Two of these keep the tool of an electric cylinder from turning and tilting, so we need 1,000 a year. Take the underside of the moving tooling plate as z = 0, with z upward.

The rod's top stands in a 12.2 mm socket, 6 mm deep. An M6 screw comes down through the plate and reaches 11 mm into the rod. The rod runs in a ball bush for 12 mm shafts, 46 mm long. Retracted, the bush lies from z = -18 to -64; at the outer stop it lies from z = -220 to -266, and its balls must still be fully on the rod.

The tool may be pushed sideways with 30 N at full travel. That puts 15 N on each rod, 230 mm from the bush. The surroundings are dusty, and the rods are oiled by hand.

Balls roll directly on this surface, so it must be hard and ground. I buy 12 mm shafting in that state and only cut, face, drill and tap it.

Bending is low: 15 x 230 = 3,450 N mm on 170 mm³, or 20 N/mm². The rod gives about 0.3 mm at the tool.

The length is 290 mm. With 6 mm in the socket, the lower end lies at z = -284, which leaves 18 mm beyond the bush at the outer stop. The M6 thread is 14 mm deep in the top end, more than the screw uses, and lies in the soft core where a tap can cut. Chamfers of 0.5 mm at both ends help the rod into the bush without knocking out balls.

CAD program (OpenSCAD, mm):

```openscad
// Guide rod. Here z = 0 is the rod's top end, which stands at z = 6 in the brief; z is upward in both.

$fn = 96;

EDGE = 0.5;  // chamfer of edges and lead-ins
PITCH = [[2.5, 0.45], [3, 0.5], [4, 0.7], [5, 0.8], [6, 1]];  // ISO coarse threads
GUIDE_D = 12;
GUIDE_L = 290;
GUIDE_THREAD_L = 14;
eps = 0.01;

// A blind hole is drilled three pitches deeper than its thread.
function core_depth(size, thread) = thread + 3 * lookup(size, PITCH);

// What drill and tap take out of a face at z = 0.
module tapped_hole(size, thread) {
    core = (size - lookup(size, PITCH)) / 2;
    depth = core_depth(size, thread);
    point = core * tan(20);
    rotate_extrude()
        polygon([
            [0, eps], [0, -depth - point], [core, -depth], [core, -thread],
            [size / 2, -thread], [size / 2, eps]
        ]);
}

// rod LM12
module rod() {
    r = GUIDE_D / 2;
    rotate_extrude()
        polygon([
            [0, -GUIDE_L], [r - EDGE, -GUIDE_L], [r, -GUIDE_L + EDGE],
            [r, -EDGE], [r - EDGE, 0], [0, 0]
        ]);
}

difference() {
    rod();
    tapped_hole(6, GUIDE_THREAD_L);
}
```
